- Roof of the open sensor rack on top of a running humanoid. It carries the camera out in front.
- Datum: midway between the rack's cheeks, 4 mm behind the front ends of their top edges, at the roof's underside; x across, y rearward.
- Two upright cheeks, 6 mm thick, centred at x = ±132, support it from y = -4 to 128. Each has M3 threads at y = 8 and 116.
- Camera: 124 wide, 26 long in y, 29 high. It hangs under the roof, centred at y = -98, by two M3 screws at x = ±47.
- A rear hood hangs from M3 screws at x = ±100, y = 92.
- Loads: 3 g while running, and 100 N when someone leans on the front end.
- It is the robot's highest point, so weight counts.
- Ten a year.

The camera hangs about 100 mm ahead of the cheeks, so the roof is a cantilever. A bare sheet would nod with each step.

I mill a 2 mm skin with ribs 3 mm thick and 12 mm deep, in one piece of 6061-T6. Two ribs run back on either side of the camera, with 0.5 mm of clearance, to two cross beams between the cheeks. The front beam holds the nose up and the rear one holds its tail down.

With 100 N on the tip, each rib loads the front beam with 50 x 190 / 80 = 119 N, 65 mm from its cheek. That is 7.7 N m on a section of 3 x 14 mm, or about 80 MPa.

Between the ribs the skin does little, so it is opened by large windows with 6 mm corners. The beams end 0.5 mm short of the cheeks; only the skin lies on top of them and takes the screws.

CAD program (CadQuery, mm):

```python
"""Rack roof. Two ribs run beside the camera and back to two beams, which span the cheeks."""

import cadquery as cq

CLEAR = {2: 2.4, 2.5: 2.9, 3: 3.4, 4: 4.5, 5: 5.5, 6: 6.6, 8: 9}
FRAME_PLATE = 6
RACK_X = 132
RACK_BACK = 128
RACK_NOSE = 112
ROOF = 2
ROOF_RIB = (3, 12)
ROOF_BEAMS = (-4, 79)
RACK_ROOF_BOLTS = (8, 116)
HOOD_BOLTS = [(-100, 92), (100, 92)]
CAMERA = (124, 26, 29)
CAMERA_BOLTS = [(-47, -98), (47, -98)]


def oblong(x0, x1, y0, y1, z0, z1, r):
    return (
        cq.Workplane("XY", origin=(x0, y0, z0))
        .box(x1 - x0, y1 - y0, z1 - z0, centered=False)
        .edges("|Z")
        .fillet(r)
    )


def rack_spots(rows):
    return [(side * RACK_X, y) for side in (-1, 1) for y in rows]


(rib, deep), (front, back), r = ROOF_RIB, ROOF_BEAMS, 6
half, nose, span = RACK_X + 6, CAMERA[0] / 2 + 0.5 + rib, RACK_X - FRAME_PLATE / 2 - 0.5

frame = (
    cq.Workplane("XY", origin=(0, 0, -deep))
    .polyline([
        (-nose, r - RACK_NOSE), (nose, r - RACK_NOSE), (nose, front), (span, front),
        (span, back), (-span, back), (-span, front), (-nose, front),
    ])
    .close()
    .extrude(deep)
    .edges("|Z")
    .edges("not <Y")
    .fillet(r)
)

roof = (
    cq.Workplane("XY")
    .polyline([
        (-nose, -RACK_NOSE), (nose, -RACK_NOSE), (nose + 10, -30), (half, front),
        (half, RACK_BACK), (-half, RACK_BACK), (-half, front), (-nose - 10, -30),
    ])
    .close()
    .extrude(ROOF)
    .edges("|Z")
    .fillet(r)
    .union(frame)
    .cut(oblong(rib - nose, nose - rib, -2 * RACK_NOSE, front, -deep, 0, r))
    .cut(oblong(rib + r - nose, nose - rib - r, CAMERA_BOLTS[0][1] + 24, front - r, 0, ROOF, r))
)
for x0, x1 in ((rib - span, -nose), (rib - nose, nose - rib), (nose, span - rib)):
    roof = roof.cut(oblong(x0, x1, front + rib, back - rib, -deep, ROOF, r))
roof = roof.cut(
    oblong(HOOD_BOLTS[0][0] + 2 * r, HOOD_BOLTS[1][0] - 2 * r, back + r, RACK_BACK - 2 * r, 0, ROOF, r)
)

holes = (
    cq.Workplane("XY")
    .pushPoints(rack_spots(RACK_ROOF_BOLTS) + CAMERA_BOLTS + HOOD_BOLTS)
    .circle(CLEAR[3] / 2)
    .extrude(ROOF)
)

result = roof.cut(holes)
```
